Needed: 1,600 a year of a part that keeps a track wheel in the middle of its beam. The wheel turns on two ball bearings on a fixed axle. One of these parts stands on each side of the wheel.

All distances are along the axle from the wheel's middle.

- The bearing's inner ring ends at 47.5 mm. It has a 20 mm bore and is 30.4 mm across; the seal begins just outside it.
- The beam's cheek is at 73.2 mm. A shim 25 mm across, normally 2 mm thick, lies against it.
- The axle is 19.99 mm in diameter here and is clamped end to end between the shims. The inner rings slide on it.
- The clamping force must not reach the bearings.
- Side thrust from the wheel in a turn: 1 kN.
- Mud and water.

Between the inner ring and the shim there is 73.2 − 2 − 47.5 = 23.7 mm. The sleeve is 23.1 mm long. The 0.6 mm left over means that the axle takes the bolt's clamping force and the bearings take none.

A sawn length of S235 tube does this, tumbled to take off the burrs and zinc plated against rust. The tube is 25.4 mm across with a 2.5 mm wall. Its 20.4 mm bore slides over the axle with 0.4 mm to spare. That calls for cold-drawn tube with a smooth bore: the bead inside ordinary welded tube can catch on the axle. Its outside stays within the 30.4 mm inner ring, so it can't rub on the seal, and it matches the 25 mm shim at the other end.

The side thrust gives 1,000 N / 180 mm² = 5.6 MPa, so nothing stronger is needed. The saw's length tolerance is taken up by the play.

The part in FreeCAD (millimetres):

```python
"""Long sleeve. Its axis is z; z = 0 is the end at the bearing's inner ring, 47.5 from the wheel's middle."""

import FreeCAD as App
import Part
from FreeCAD import Vector

PLATE = 4.76
FIT_SHIM = 2
BEAM_WIDTH = 156
LONG_GAP = BEAM_WIDTH - 2 * PLATE
HUB_LENGTH = 95
SLEEVE_D, SLEEVE_WALL, SLEEVE_PLAY = 25.4, 2.5, 0.6

length = (LONG_GAP - HUB_LENGTH) / 2 - FIT_SHIM - SLEEVE_PLAY
sleeve = Part.makeCylinder(SLEEVE_D / 2, length)
bore = Part.makeCylinder(SLEEVE_D / 2 - SLEEVE_WALL, length + 2, Vector(0, 0, -1))

result = sleeve.cut(bore)
Part.show(result)
```
